- Running surface of a drive wheel on an indoor guided vehicle that steers by the speed difference of two wheels, so it also turns on the spot.
- It sits on an aluminium rim 156 mm in diameter and 60 mm wide. The rim has three grooves, 5 mm wide and 1.5 mm deep, starting 12.5, 25 and 37.5 mm from the outer face.
- Finished wheel diameter: 200 mm. The wheel arch takes up to 70 mm of width.
- Carries 8,000 N, with up to 2,500 N sideways and 700 N of pull at the floor, at about 2 m/s.
- Smooth concrete floors, dust, 0 to 40 °C.
- Diameter and runout matter, because travel is counted from wheel turns.
- 500 a year.

Between the 156 mm rim and the 200 mm wheel there are 22 mm for the tread. I cast it from polyurethane of 95 Shore A directly round the primed rim, so it fills the three grooves and is keyed as well as bonded. Over the plain cylinder, 2,500 N of side force averages only 2,500 / (π × 156 × 60) = 0.09 MPa at the bond; the peak under the contact patch is higher and has to be tested.

In rubber, the tread would be too soft for 8,000 N. Rolling rubber should not be pressed in by more than about 15% of its thickness, here 3.3 mm. The contact patch is then 2 × √(2 × 100 × 3.3) = 51 mm long and about 50 mm wide, and the mean compression is about 8%, because the crown leaves the patch's edges less pressed than its middle. Hard rubber of 8 MPa, made 1.66 times as stiff by its bond and shape, carries 8 × 1.66 × 0.08 × 51 × 50 = 2,700 N, about a third of the load. The polyurethane, at about 40 MPa five times as stiff, carries 40 × 1.66 × 0.08 × 51 × 50 = 13,500 N at the same compression, over one and a half times the load, so 8,000 N presses it in by less. Its heating at 2 m/s under full load has to be tested, because 22 mm is thick for such a tread.

It is moulded oversize and turned on the rim, which gives a true diameter without a precise mould.

The surface is crowned by 1.5 mm. That keeps the contact near the middle on an uneven floor and eases scrubbing when the vehicle turns on the spot. Shoulders of 3 mm radius have no sharp edge to tear. Outside 164 mm diameter the sides slope in, by 5.5 mm at the front and 2.5 mm at the back, which leaves the polyurethane room to bulge. The crown's top is therefore 31.5 mm from the outer face.

The model, in build123d:

```python
"""Tread, cast from polyurethane of 95 Shore A round the primed rim."""

from build123d import *

TREAD_D, TREAD_W, CROWN, SHOULDER_R = 200, 60, 1.5, 3
TREAD_FLAT_D, FRONT_TAPER, BACK_TAPER = 164, 5.5, 2.5
RIM_D = 156
BOND_GROOVES, BOND_W, BOND_D = (12.5, 25, 37.5), 5, 153  # they key the tread


def corners(outline):
    """An outline as (radius, z), with its chamfers cut."""
    plain, out = [Vector(c[0] / 2, c[1]) for c in outline], []
    for k, (corner, here) in enumerate(zip(outline, plain)):
        if len(corner) > 2 and corner[2]:
            out += [here + (plain[j % len(plain)] - here).normalized() * corner[2] for j in (k - 1, k + 1)]
        else:
            out.append(here)
    return [(p.X, p.Y) for p in out]


BOND_LINE = [(RIM_D, 0),
             *[c for z in BOND_GROOVES for c in ((RIM_D, z), (BOND_D, z), (BOND_D, z + BOND_W), (RIM_D, z + BOND_W))],
             (RIM_D, TREAD_W)]
CROWN_Z = (FRONT_TAPER + TREAD_W - BACK_TAPER) / 2


def tread_section():
    shoulder = TREAD_D / 2 - CROWN
    front, back = (shoulder, FRONT_TAPER), (shoulder, TREAD_W - BACK_TAPER)
    with BuildSketch(Plane.XZ) as section:
        with BuildLine():
            Polyline(front, (TREAD_FLAT_D / 2, 0), *corners(BOND_LINE), (TREAD_FLAT_D / 2, TREAD_W), back)
            ThreePointArc(back, (TREAD_D / 2, CROWN_Z), front)
        make_face()
        fillet(section.vertices().group_by(Axis.X)[-1], SHOULDER_R)
    return section.sketch


with BuildPart() as tread:
    revolve(tread_section(), Axis.Z)

result = tread.part
```
